Design the driven end of a floor cleaner's brush roller. The roller's core is two hollow plastic half cylinders, 12 mm in radius together and open at the end to a radius of 10 mm, and this piece must hold them shut and turn them. Datum: the core's end face, measured outward along the axis, mm.

The shaft ends in a square, 3.6 across flats, from 1.8 to 6.6. The bearing's face is at 6.4 and stands still. Inward, a rubber blade between the halves begins at −6 and sticks out past the core. The torque is 0.035 N m running and 0.12 N m if the roller jams, at 1,300 rpm. Owners pull the roller off the shaft sideways to cut hair away, so it must slide on and off by hand many times. Dust and damp. One per machine, 50,000 a year.

Holding two halves together calls for a cup. Its skirt fits the core at radius 12.03, is about 1.5 mm thick and reaches 4.5 mm inward, so it stops short of the blade. Its mouth flares to 12.4 to start over both halves. I injection mould it in ABS, which glues well to the core.

A 9 mm boss takes the shaft. It ends at 6.2, or 0.2 mm from the bearing. The square socket is 3.8 mm across, which leaves 0.1 mm a side for sliding off by hand, and it goes down to 1, so the shaft never bottoms. The square engages over 4.4 mm. In a jam the mean pressure is 2 × 120 / (3.6² × 4.4) = 4 MPa, which ABS bears. At the socket's corners the boss is still 1.7 mm thick.

The part in CadQuery (millimetres):

```python
"""Drive cap."""

import cadquery as cq

DRAFT = 0.7
CORE_R = 12

SQUARE_AF = 3.6


def roller_cap(boss_from, boss_to, boss_d):
    """A cup that holds the two halves together; its floor stands on z = 0."""
    return (
        cq.Workplane("XZ")
        .polyline([
            (0, boss_from), (boss_d / 2 - 0.1, boss_from), (boss_d / 2, 0),
            (CORE_R + 0.03, 0), (CORE_R + 0.03, -2.9), (CORE_R + 0.4, -4.5),
            (CORE_R + 1.5, -4.5), (CORE_R + 1.6, 2),
            (boss_d / 2, 2), (boss_d / 2 - 0.1, boss_to), (0, boss_to),
        ])
        .close()
        .revolve(360, (0, 0, 0), (0, 1, 0))
    )


square = cq.Workplane("XY", origin=(0, 0, 3.3)).rect(SQUARE_AF + 0.2, SQUARE_AF + 0.2).extrude(6.2 - 3.3)
drafted_square = (
    cq.Workplane(cq.Plane(origin=(0, 0, 3.3), xDir=(1, 0, 0), normal=(0, 0, -1)))
    .rect(SQUARE_AF + 0.2, SQUARE_AF + 0.2)
    .extrude(3.3 - 1, taper=DRAFT)
)

cap = roller_cap(-1, 6.2, 9).cut(square).cut(drafted_square)

result = cap
```
